- Link of a 7 kg robot, from its roll joint to its forked wrist.
- Datum: wrist axis y; x runs rearward along the forearm.
- Roll joint: face at x = 323, spigot 80 × 6, twelve M4 on a 104 circle.
- Wrist body: 66 wide, swings 120 degrees each way; its short end sweeps radius 60.
- +y side: reducer nose 58, seat at y = 46, eight M3 on a 66 circle. Its belt drive, up to 74 across, reaches y = 76.
- −y side: bearing 65 × 7, outer face at y = −45. A cable cup 77 across covers it to y = −67.5.
- Motor: 40 square, 102 long, across the arm at x = 100, face at y = 46, sliding 2 each way. Plugs up, reachable.
- Cable bundle 13 from the roll joint.
- Bending 150 N m and torque 85 N m at the roll joint.
- Oil mist. 400 yearly.

This is a hollow tube, a fork and a motor bay in one, with bores that must line up. At 400 a year I sand cast it in A356, with cores for the tube and the fork, and mill both wrist bores in line.

The tube is 89 outside and 72 inside, with four flutes 4 deep. Even if it were 81 across all round, 150 N m would give under 8 MPa, so strength isn't the tube's limit.

The fork is 70 wide, 2 clear of the wrist on each side, and its crotch lies at x = 70. The cheeks are unequal because their contents are: one reaches y = 78 over the belt, the other −68 over the cable cup. Pockets of radius 39 hold both, on floors 11 and 10 thick. A window in each floor lets the motor lie across, and an opening on top reaches its plugs. The rear flange is 114 across and 10 thick.

The model, in CadQuery:

```python
"""Forearm."""

import math
import cadquery as cq

FOREARM = 466
ZERO_MARK = (2, 7, 1.5)  # width, length and depth of the grooves that meet across a joint's seam at its zero
DRAFT = 1
WALL = 7
LEAD_IN = 0.5
PITCH = {3: 0.5, 4: 0.7}
CLEARANCE = {4: 4.5}
WAVE_17_NOSE_D, WAVE_17_CASE_CIRCLE = 58, (8, 66)
J4_RING_D = 114
J4_RING = 21
J4_PILOT = 6
J4_COVER_D = 80
J4_OUTER_CIRCLE = (12, 104)
J5_CENTRES = 100
TENSION_BLOCK = (24, 8, 9)
TENSION_HOLES = 16
TENSION_GAP = 12
ELBOW_NOSE = -122
J4_X = FOREARM + ELBOW_NOSE
TUBE_D, TUBE_BORE, FLANGE_THICK, COLLAR_D = 89, 72, 10, 95
FLUTE_ANGLE, FLUTE_DEPTH, FLUTE_WIDTH, FLUTE_TIP = 30, 4, 22, 298
CHEEK_R, CHEEK_FRONT, CHEEK_REAR, CHEEK_EDGE, FORK_GAP = 47.5, -2, 101, 1.5, 70
BELT_CHEEK, CABLE_CHEEK = 78, -68
CROTCH, BAY_REAR, BAY_TOP = 70, 137, 45
OVAL_SCREWS = [(-44.5, 0), (143.5, 0)] + [(x, z) for x in (23, 76) for z in (-38, 38)]
LID_SET_BACK = 6
FOREARM_LID_SCREWS = (51, 54)
CHEEK_SCREW_Y = -42
CHEEK_PAD = (17, 1.5)
POCKET_R = 39
POCKET_BOSS_R = 4.5
BELT_FLOOR = 46
CABLE_FLOOR = -45
MOTOR_WINDOW, CABLE_WINDOW = ((56, 44), 6, 105), ((50, 68), 16, 102)  # size, corner, x
LID_OPENING, J5_PLATE, J5_PLATE_SCREWS = (38, 56), (42, 65), (22, 53)
PLUG_NOTCH = (12, 32.5)  # the J5 motor's sockets look up at the lid, and pass a notch in its window: width, height
WRIST_BEARING = (50, 65, 7)
CHEEK_CLIP = (64, -14)
CHEEK_EARTHS = [(48, 16), (48, 2)]
CUP_EARS = [(39, 23), (45, -9)]
BUMPER_STEM = (5, 6)
BUMPER_Z = 33
CROTCH_BEVEL = (6, 8.5)

FLANGE_X = J4_X - J4_RING
BAY_X, LID_X = (CROTCH + BAY_REAR) / 2, (CROTCH + LID_SET_BACK + BAY_REAR - 1) / 2
J5_BLOCK_X = J5_CENTRES - J5_PLATE[0] / 2 - 1 - TENSION_GAP - TENSION_BLOCK[1] / 2
FLOOR_THICK = BELT_FLOOR - FORK_GAP / 2 + 1
BEARING_BORES = [(WRIST_BEARING[1], WRIST_BEARING[2] + 0.3), (WRIST_BEARING[1] - 5, FLOOR_THICK)]

# On the belt side the planes' y runs along -z.
BELT_FACE = cq.Plane((0, BELT_CHEEK, 0), (1, 0, 0), (0, 1, 0))
BELT_BED = cq.Plane((0, BELT_FLOOR, 0), (1, 0, 0), (0, 1, 0))
CABLE_FACE = cq.Plane((0, CABLE_CHEEK, 0), (1, 0, 0), (0, -1, 0))
CABLE_BED = cq.Plane((0, CABLE_FLOOR, 0), (1, 0, 0), (0, -1, 0))
FLANGE = cq.Plane((FLANGE_X, 0, 0), (0, 1, 0), (1, 0, 0))
LID_FACE = cq.Plane((0, 0, BAY_TOP), (1, 0, 0), (0, 0, 1))
CROTCH_FACE = cq.Plane((CROTCH, 0, 0), (0, -1, 0), (-1, 0, 0))
GAUGE_FACE = cq.Plane((CHEEK_FRONT - CHEEK_R - CHEEK_PAD[1], 0, 0), (0, -1, 0), (-1, 0, 0))


def lean(run):
    """What the draft takes over this run."""
    return run * math.tan(math.radians(DRAFT))


def ring(circle, half=False):
    """The places on a screw circle, the first on +x or half a pitch past it."""
    count, d = circle
    angles = [2 * math.pi * (k + half / 2) / count for k in range(count)]
    return [(d / 2 * math.cos(a), d / 2 * math.sin(a)) for a in angles]


def grid(size, x):
    return [(x + a * size[0] / 2, b * size[1] / 2) for a in (-1, 1) for b in (-1, 1)]


def oval(face, r, offset):
    """A cheek's outline, at that offset from the face."""
    return (
        cq.Workplane(face)
        .workplane(offset=offset)
        .center((CHEEK_FRONT + CHEEK_REAR) / 2, 0)
        .slot2D(CHEEK_REAR - CHEEK_FRONT + 2 * r, 2 * r)
    )


def opening(bed, size, corner, x, y=0):
    """A rounded opening through a cheek's floor."""
    return cq.Workplane(bed).center(x, y).rect(*size).extrude(-FLOOR_THICK).edges("|Y").fillet(corner)


def bore(face, *steps):
    """A stepped bore below the plane: (diameter, depth) from the mouth inward, each step with a lead-in."""
    profile, top = [(0, 0)], 0
    for d, depth in steps:
        profile += [(d / 2 + LEAD_IN, -top), (d / 2, -top - LEAD_IN), (d / 2, -depth)]
        top = depth
    section = cq.Plane(face.origin, face.xDir, face.yDir * -1)
    return cq.Workplane(section).polyline(profile + [(0, -top)]).close().revolve(360, (0, 0, 0), (0, 1, 0))


def drilled(face, spots, d, depth):
    return cq.Workplane(face).pushPoints(spots).circle(d / 2).extrude(-depth)


def tapped(face, spots, m, length, through=False):
    thread = drilled(face, spots, m, length)
    if through:
        return thread
    return thread.union(drilled(face, spots, round(m - PITCH[m], 1), length + 3 * PITCH[m]))


def flute():
    """The spindle that one flute is cut by, about the x axis."""
    r, start = FLUTE_WIDTH ** 2 / (8 * FLUTE_DEPTH) + FLUTE_DEPTH / 2, CHEEK_REAR + CHEEK_R - 14
    run, drop = FLUTE_TIP + 10 - start, FLUTE_DEPTH + 0.5
    return (
        cq.Workplane("XY")
        .moveTo(start, 0)
        .lineTo(start, r)
        .radiusArc((start + run, r - drop), (run ** 2 + drop ** 2) / (2 * drop))
        .lineTo(start + run, 0)
        .close()
        .revolve(360, (0, 0, 0), (1, 0, 0))
        .translate((0, TUBE_D / 2 + r - FLUTE_DEPTH, 0))
    )


def cheek_pocket():
    """A cheek's pocket, which goes round the cover's screws."""
    pocket = oval(cq.Plane.named("XZ"), POCKET_R, 0).extrude(40)
    tip = 0
    for x, z in OVAL_SCREWS[2:]:
        tip = abs(z) - POCKET_BOSS_R - 1.5
        notch = [(x - 16, z * 1.2), (x, math.copysign(tip, z)), (x + 16, z * 1.2)]
        pocket = pocket.cut(cq.Workplane("XZ").polyline(notch).close().extrude(40))
    pocket = pocket.edges("|Y").filter(lambda e: abs(abs(e.Center().z) - tip) < 0.01).fillet(POCKET_BOSS_R)
    return (
        pocket.edges("|Y")
        .filter(lambda e: abs(abs(e.Center().z) - POCKET_R) < 0.01 and CHEEK_FRONT + 1 < e.Center().x < CHEEK_REAR - 1)
        .fillet(6)
    )


# The tube and its flange
front, r = FLANGE_X - FLANGE_THICK - 2, TUBE_D / 2
forearm = (
    cq.Workplane("XY")
    .polyline([
        (CHEEK_REAR, 0), (CHEEK_REAR, r), (front - 0.5, r), (front, J4_RING_D / 2),
        (FLANGE_X, J4_RING_D / 2), (FLANGE_X, 0),
    ])
    .close()
    .revolve(360, (0, 0, 0), (1, 0, 0))
    .edges("%CIRCLE")
    .filter(lambda e: abs(e.Center().x - (front - 0.5)) < 0.01)
    .fillet(3)
)
for side in (0, 180):
    for s in (-1, 1):
        forearm = forearm.cut(flute().rotate((0, 0, 0), (1, 0, 0), side + s * FLUTE_ANGLE))

# The cheeks and the block between them, drawn both ways from the parting y = 0 with draft
for face, reach in ((BELT_FACE, BELT_CHEEK), (CABLE_FACE, -CABLE_CHEEK)):
    forearm = forearm.union(oval(face, CHEEK_R, -reach).extrude(reach, taper=DRAFT))
half_block = (
    cq.Workplane("XZ", origin=(BAY_X - 3, 0, 0))
    .rect(BAY_REAR - CROTCH, 2 * CHEEK_R - 9)
    .offset2D(4)
    .extrude(FORK_GAP / 2, taper=DRAFT)
)
forearm = forearm.union(half_block).union(half_block.mirror("XZ"))

# The pad on the front of the wrist
pad_r, pad_end = CHEEK_PAD[0] / 2, -CHEEK_SCREW_Y - 2
c = 1 / pad_end
s = math.sqrt(1 - c ** 2)
forearm = forearm.union(
    cq.Workplane(GAUGE_FACE)
    .moveTo((pad_r + 1) * c, -(pad_r + 1) * s)
    .lineTo(pad_end + pad_r * c, -pad_r * s)
    .threePointArc((pad_end + pad_r, 0), (pad_end + pad_r * c, pad_r * s))
    .lineTo((pad_r + 1) * c, (pad_r + 1) * s)
    .close()
    .extrude(-2 * WALL)
)

# The room between the cheeks, with the crotch's edges bevelled
run, rise = CROTCH_BEVEL
forearm = forearm.cut(
    cq.Workplane("XY", origin=((CROTCH - 60) / 2, 0, 0)).box(CROTCH + 60, FORK_GAP, 120).edges("|Z").fillet(3)
)
wedge = (
    cq.Workplane("XZ", origin=(0, FORK_GAP / 2 - 1, 0))
    .polyline([(CROTCH - run, CHEEK_R - 2 * rise), (CROTCH + run, CHEEK_R), (CROTCH + run, 60), (CROTCH - run, 60)])
    .close()
    .extrude(FORK_GAP - 2)
)
forearm = forearm.cut(wedge).cut(wedge.mirror("XY"))

# The motor bay, its opening and the bore of the tube
forearm = (
    forearm
    .cut(cq.Workplane("YZ", origin=(BAY_REAR - 12, 0, 0)).circle(TUBE_BORE / 2).extrude(FLANGE_X + 10 - BAY_REAR + 12))
    .cut(
        cq.Workplane("XY", origin=(BAY_X, 0, 0))
        .box(BAY_REAR - CROTCH - 12, FORK_GAP, 2 * BAY_TOP - 13)
        .edges("|Y")
        .fillet(8)
    )
    .cut(cq.Workplane("XY", origin=(BAY_X, 0, 0)).rect(*LID_OPENING).extrude(BAY_TOP + 10).edges("|Z").fillet(8))
)

# The flange
forearm = forearm.cut(bore(FLANGE, (J4_COVER_D, J4_PILOT + 0.5))).cut(
    cq.Workplane(FLANGE)
    .workplane(offset=-FLANGE_THICK)
    .circle(J4_RING_D / 2 + 3)
    .circle(COLLAR_D / 2)
    .extrude(-6)
)

# The cheeks' edges, pockets and windows
pocket = cheek_pocket()
for face, reach, bed, pocket_y, window in (
    (BELT_FACE, BELT_CHEEK, BELT_BED, BELT_FLOOR + 40, MOTOR_WINDOW),
    (CABLE_FACE, -CABLE_CHEEK, CABLE_BED, CABLE_FLOOR, CABLE_WINDOW),
):
    edge = CHEEK_R - lean(reach) - CHEEK_EDGE
    rim = oval(face, edge + 6, -5).extrude(5).cut(oval(face, edge + 5, -5).extrude(5, taper=45))
    forearm = forearm.cut(rim).cut(pocket.translate((0, pocket_y, 0))).cut(opening(bed, *window))
forearm = (
    forearm
    .cut(opening(BELT_BED, PLUG_NOTCH, 5.1, J5_CENTRES, -PLUG_NOTCH[1] / 2))
    .cut(bore(BELT_BED, (WAVE_17_NOSE_D, FLOOR_THICK)))
    .cut(bore(CABLE_BED, *BEARING_BORES))
)

# The lid's seat
forearm = forearm.cut(
    cq.Workplane(LID_FACE).center(BAY_X, 0).rect(BAY_REAR - CROTCH + 20, FORK_GAP - 2).extrude(5)
)

# The zero groove
width, length, depth = ZERO_MARK
forearm = forearm.cut(
    cq.Workplane(FLANGE)
    .center(0, J4_RING_D / 2 - depth + width / 2 + 2)
    .slot2D(4 + width, width, 90)
    .extrude(-length)
)

FOREARM_HOLES = {
    "flange": drilled(FLANGE, ring(J4_OUTER_CIRCLE), CLEARANCE[4], FLANGE_THICK + 3),
    "belt cover": tapped(BELT_FACE, OVAL_SCREWS, 3, 7),
    "J5 reducer": tapped(BELT_BED, ring(WAVE_17_CASE_CIRCLE, True), 3, FLOOR_THICK, True),
    "motor plate": tapped(BELT_BED, grid(J5_PLATE_SCREWS, J5_CENTRES), 4, FLOOR_THICK, True),
    "block": tapped(BELT_BED, [(J5_BLOCK_X, side * TENSION_HOLES / 2) for side in (-1, 1)], 3, 7),
    "cable cover": tapped(CABLE_FACE, OVAL_SCREWS, 3, 7),
    "lid": tapped(LID_FACE, grid(FOREARM_LID_SCREWS, LID_X), 3, 9.5),
    "clip": tapped(CABLE_BED, [CHEEK_CLIP], 4, FLOOR_THICK, True),
    "earth": tapped(CABLE_BED, CHEEK_EARTHS, 4, FLOOR_THICK, True),
    "cup": tapped(CABLE_BED, CUP_EARS, 3, 6.5),
    "bumper": drilled(CROTCH_FACE, [(0, side * BUMPER_Z) for side in (-1, 1)], BUMPER_STEM[0], BUMPER_STEM[1] + 3),
    "gauge": tapped(GAUGE_FACE, [(-CHEEK_SCREW_Y, 0)], 4, 7),  # takes the dial gauge that zeroes J5 on the milled front of the wrist
}
for holes in FOREARM_HOLES.values():
    forearm = forearm.cut(holes)

result = forearm
```
